- Needed: 400 a year, two on each painting robot, one on the turret and one on the upper arm.
- Holds a 45 mm paint-hose bundle and, beside it, an 8 mm cable.
- Datum: the middle line of a cast pad, x along it. The pad's face runs from x −62 to −2 and is 24 mm wide.
- Pad threads: M6 at x −50 and −14 mm, with heads 10 mm across.
- Each line is tied to a bought saddle, 28 × 22 mm, held by one M5 × 10 screw that reaches 5 mm below the saddle. The bundle's saddle must sit clear of the pad, centred at x 16.
- The bundle's centre is 32 mm above the rail. Allow for a snag of 200 N in any direction.
- Overspray and solvent.

A flat bar does this: 114 × 24 mm, cut by laser from S235, tapped and painted.

The saddle screws settle the thickness. They reach 5 mm below the saddle, so a 6 mm rail gives them full thread and keeps their tips off the casting. No nuts are needed behind it.

The bundle's M5 thread is at x 16, beyond the pad. The cable's is at x −32, midway between the two fixing screws. Turned crosswise, its saddle takes 22 mm of the 26 mm between the screw heads, so 2 mm stays free on each side. The fixing holes are 6.6 mm.

A 200 N snag bends the rail most when it pulls at a slant, outward and back along it. Its lever to the nearer fixing hole is then √(30² + 35²) = 46 mm, which makes 9.2 Nm. At a fixing hole the section modulus is (24 − 6.6) × 6² / 6 = 104 mm³, so the stress is about 88 MPa, far below what S235 bears. Rounded corners of 4 mm spare the hose sleeve.

CAD program (build123d, mm):

```python
"""Hose rail."""

import math
from typing import NamedTuple
from build123d import *

class Holes(NamedTuple):
    """Like holes in a face; the plane's z points out of it. kind: drill, counterbore, tap or ream. sink: a counterbore's diameter and depth."""
    plane: Plane
    spots: list
    d: float
    depth: float
    kind: str = "drill"
    through: bool = True
    sink: tuple = (0, 0)


class Seat(NamedTuple):
    """A round machined face or bore. core: the diameter that is open already. lead: the chamfer at the mouth of a fit."""
    plane: Plane
    d: float
    depth: float = 0
    core: float = 0
    lead: float = 0


class Flat(NamedTuple):
    """A machined face within an outline."""
    plane: Plane
    corners: list


class Slot(NamedTuple):
    """A milled slot that lies along the plane's x."""
    plane: Plane
    length: float
    width: float
    depth: float


class Panel(NamedTuple):
    """A flat of a sheet piece. holes, taps: (d, spots). flaps: (from, to, panel), folded up square along an edge that has the flat on its right."""
    corners: list
    holes: list = ()
    taps: list = ()
    windows: list = ()
    flaps: list = ()


def oblong(x0, x1, y0, y1, r=0):
    return [(x0, y0, r), (x1, y0, r), (x1, y1, r), (x0, y1, r)]


def flipped(spots):
    """The same spots or corners, as seen from the other side."""
    return [(p[0], -p[1], *p[2:]) for p in spots]


def tapped(plane, spots, size, depth, through=False):
    return Holes(plane, spots, size, depth, "tap", through)


PITCH = {3: 0.5, 4: 0.7, 5: 0.8, 6: 1, 8: 1.25, 10: 1.5, 16: 2}
CLEARANCE = {3: 3.4, 4: 4.5, 5: 5.5, 6: 6.6, 8: 9, 10: 11, 16: 18}
STOCK = 3
RAIL_SPOTS = [(-50, 0), (-14, 0)]
RAIL_THICK = 6
SADDLE_SPOTS = [(16, 0), (-32, 0)]
HOSE_RAIL = Panel(oblong(-72, 42, -12, 12, 4), [(CLEARANCE[6], RAIL_SPOTS)], [(5, SADDLE_SPOTS)])


def rounded(corners):
    """Each corner (x, y, radius) as (entry, middle, exit) of its arc. A negative radius is a chamfer; that and a sharp corner have no middle."""
    out = []
    for k, corner in enumerate(corners):
        here, radius = Vector(corner[:2]), corner[2] if len(corner) > 2 else 0
        back, ahead = ((Vector(corners[j % len(corners)][:2]) - here).normalized() for j in (k - 1, k + 1))
        if radius > 0:
            half = math.radians(back.get_angle(ahead)) / 2
            leg, middle = radius / math.tan(half), here + (back + ahead).normalized() * (radius / math.sin(half) - radius)
        else:
            leg, middle = -radius, None
        out.append((here + back * leg, middle, here + ahead * leg))
    return out


def outline(corners):
    """The face within corners (x, y) or (x, y, radius)."""
    turns, edges = rounded(corners), []
    for (entry, middle, leave), (following, _, _) in zip(turns, turns[1:] + turns[:1]):
        if middle is not None:
            edges.append(Edge.make_three_point_arc(entry, middle, leave))
        elif (leave - entry).length > 1e-6:
            edges.append(Edge.make_line(entry, leave))
        if (following - leave).length > 1e-6:
            edges.append(Edge.make_line(leave, following))
    face = Face(Wire(edges))
    return face if face.normal_at().Z > 0 else outline(corners[::-1])


def prism(plane, corners, amount, mode=Mode.ADD, taper=0):
    extrude(plane * outline(corners), amount, taper=taper, mode=mode)


def rod(plane, d, length, mode=Mode.ADD, spots=((0, 0),)):
    """Cylinders that stand on the plane, or go into it if length is negative."""
    with Locations(plane), Locations(*spots):
        Cylinder(d / 2, abs(length), align=(Align.CENTER, Align.CENTER, Align.MIN if length > 0 else Align.MAX), mode=mode)


def hole_profile(holes):
    r, (sink_d, sunk) = holes.d / 2, holes.sink
    mouth = [(0, 1), (sink_d / 2, 1), (sink_d / 2, -sunk), (r, -sunk)] if sunk else [(0, 1), (r, 1)]
    if holes.kind == "tap" and not holes.through:
        core, end = (holes.d - PITCH[holes.d]) / 2, holes.depth + 2 * PITCH[holes.d]
        return mouth + [(r, -holes.depth), (core, -holes.depth), (core, -end), (0, -end - 0.36 * core)]
    end = holes.depth + 0.5 * holes.through
    return mouth + [(r, -end), (0, -end)]


def cutters(cut):
    if isinstance(cut, Flat):
        return [Solid.extrude(cut.plane * outline(cut.corners), cut.plane.z_dir * 2 * STOCK)]
    if isinstance(cut, Slot):
        x, r = cut.length / 2, cut.width / 2
        return [Solid.extrude(cut.plane.offset(1) * outline(oblong(-x, x, -r, r, r)), cut.plane.z_dir * -(cut.depth + 1))]
    if isinstance(cut, Seat):
        r = cut.d / 2
        mouth = [(r + cut.lead, 2 * STOCK), (r + cut.lead, 0), (r, -cut.lead)] if cut.lead else [(r, 2 * STOCK)]
        profile, spots = [(0, 2 * STOCK), *mouth, (r, -cut.depth), (0, -cut.depth)], [(0, 0)]
    else:
        profile, spots = hole_profile(cut), cut.spots
    tool = Solid.revolve(Plane.XZ * outline(profile), 360, Axis.Z)
    return [place * tool for place in places(cut.plane, spots)]


def machine(cuts):
    """Cuts faces and seats, and then holes and slots, from the part that is being built."""
    for kinds in ((Flat, Seat), (Holes, Slot)):
        if tools := [tool for cut in cuts if isinstance(cut, kinds) for tool in cutters(cut)]:
            add(tools, mode=Mode.SUBTRACT)


def places(plane, spots):
    return [plane.location * Pos(x, y) for x, y in spots]


def flap_plane(plane, start, end, thick):
    """Where the flat beyond a bend lies. The inner radius is one thickness."""
    along = (plane.from_local_coords(end) - plane.from_local_coords(start)).normalized()
    out = plane.z_dir.cross(along)
    return Plane(plane.from_local_coords(start) + (out + plane.z_dir) * 2 * thick, along, -out)


def panel_taps(panel, thick, plane=Plane.XY):
    taps = [tapped(Plane(plane.origin, plane.x_dir, -plane.z_dir), flipped(spots), size, thick, True) for size, spots in panel.taps]
    return taps + [tap for start, end, flap in panel.flaps for tap in panel_taps(flap, thick, flap_plane(plane, start, end, thick))]


def fold(panel, thick, plane):
    prism(plane, panel.corners, thick)
    for d, spots in panel.holes:
        rod(plane, d, thick, Mode.SUBTRACT, spots)
    for window in panel.windows:
        prism(plane, window, thick, Mode.SUBTRACT)
    for start, end, flap in panel.flaps:
        beyond = flap_plane(plane, start, end, thick)
        edge = Face(Wire.make_polygon([plane.from_local_coords(p) for p in (start, end, (*end, thick), (*start, thick))]))
        revolve(edge, Axis(plane.from_local_coords((*start, 2 * thick)), beyond.x_dir), 90)
        fold(flap, thick, beyond)


panel = HOSE_RAIL
thick = RAIL_THICK
holes = ()

with BuildPart() as piece:
    fold(panel, thick, Plane.XY)
    machine([*panel_taps(panel, thick), *holes])

result = piece.part
```
